The thin plastic lid over a boat's battery bay is pulled down by five latches onto a foam seal, and between the latches it would bow up and leak. Design the piece that keeps it flat; 150 a year, in damp salt air. From the middle of the lid's aft edge, its outline runs through half-widths of 182 mm at 0, 176 at 140 ahead and 46 at 300 ahead, with corner radii of 45, 120 and 80. The seal covers the band from 11 to 23 mm inside that outline. Latch bodies of 16 mm pass at 128 either side and 38 ahead, 81.5 either side and 196 ahead, and on the centreline at 262. When the lid is shut, the latch receptacles' flanges stand 5.9 mm below its flat underside, which is 2.6 mm ASA.

The lid needs bending stiffness close to the seal and under the latches. I cut a flat ring from 5 mm ABS, which bonds to the ASA lid. For the same width, 5 mm is (5 / 2.6)³ = 7 times as stiff as the lid's own skin, and it still clears the receptacle flanges by 0.9 mm.

The ring starts 25 mm inside the lid's outline, 2 mm clear of the seal, and is 27 mm wide. That puts the latch centres, 38 mm in, almost on its middle line. The 16.5 mm holes leave at least 4.7 mm of material on each side.

The longest gap between latches is 256 mm, along the aft edge. A lengthwise and a crosswise bar, each 16 mm wide, tie the ring together across the middle, and the four windows between them save weight. It is a flat outline with plain holes, so a CNC router cuts it from sheet without a tool of its own; the cutter rounds the windows' corners, where nothing has to fit. A laser would melt and scorch 5 mm ABS, and the fumes contain hydrogen cyanide.

CAD program (FreeCAD, mm):

```python
"""Hatch frame. Bonded under the hatch, so that it stays flat between its latches.

The middle of the hatch's aft edge is at x = 0, y = 600, and +y is ahead. The face at z = 5 is bonded to the hatch.
"""

import FreeCAD as App
import Part
from FreeCAD import Vector

SIDES = (1, -1)  # starboard, port
HATCH_LINE = [(182, 600, 45), (176, 740, 120), (46, 900, 80)]  # x, y and radius of its corners
HATCH_FRAME, HATCH_FRAME_T, HATCH_BAR, HATCH_BAR_Y = (25, 52), 5, 16, 715  # the ring's two edges, inside the hatch's outline; its thickness; the bars' width; y of the crosswise bar
LATCH_INSET = 38
LATCH_X = 128
LATCH_HOLE = 16.5


def latch_places():
    aft, (shoulder, nose) = HATCH_LINE[0][1], (Vector(x, y, 0) for x, y, _ in HATCH_LINE[1:])
    fore = (shoulder + nose) * 0.5 + Vector(0, 0, 1).cross((nose - shoulder).normalize()) * LATCH_INSET
    return [(s * x, y) for x, y in ((LATCH_X, aft + LATCH_INSET), (fore.x, fore.y)) for s in SIDES] + [(0, nose.y - LATCH_INSET)]


LATCH_POINTS = latch_places()


def hatch_outline(inset=0):
    corners = HATCH_LINE + [(-x, y, radius) for x, y, radius in HATCH_LINE[::-1]]
    points = [Vector(x, y, 0) for x, y, _ in corners]
    bends = []  # start, middle and end of each rounded corner, or the one point of a sharp one
    for i, (_, _, radius) in enumerate(corners):
        point = points[i]
        back = (points[i - 1] - point).normalize()
        ahead = (points[(i + 1) % len(points)] - point).normalize()
        inward = (back + ahead).normalize()
        sine = back.cross(inward).Length
        if radius <= inset:  # the inset uses up the whole radius
            bends.append([point + inward * (inset / sine)])
            continue
        centre = point + inward * (radius / sine)
        tangent = radius / sine * back.dot(inward)
        r = radius - inset
        start = centre + (point + back * tangent - centre) * (r / radius)
        end = centre + (point + ahead * tangent - centre) * (r / radius)
        bends.append([start, centre - inward * r, end])

    edges = []
    for i, bend in enumerate(bends):
        edges.append(Part.LineSegment(bends[i - 1][-1], bend[0]).toShape())
        if len(bend) == 3:
            edges.append(Part.Arc(*bend).toShape())
    return Part.Face(Part.Wire(edges))


up = Vector(0, 0, HATCH_FRAME_T)
length = 2 * HATCH_LINE[0][0]

bars = [
    Part.makeBox(length, HATCH_BAR, HATCH_FRAME_T, Vector(-length / 2, HATCH_BAR_Y - HATCH_BAR / 2, 0)),
    Part.makeBox(HATCH_BAR, length, HATCH_FRAME_T, Vector(-HATCH_BAR / 2, HATCH_BAR_Y - length / 2, 0)),
]
windows = hatch_outline(HATCH_FRAME[1]).extrude(up)
for bar in bars:
    windows = windows.cut(bar)

frame = hatch_outline(HATCH_FRAME[0]).extrude(up).cut(windows)
for x, y in LATCH_POINTS:
    frame = frame.cut(Part.makeCylinder(LATCH_HOLE / 2, HATCH_FRAME_T, Vector(x, y, 0)))

result = frame.removeSplitter()
Part.show(result)
```
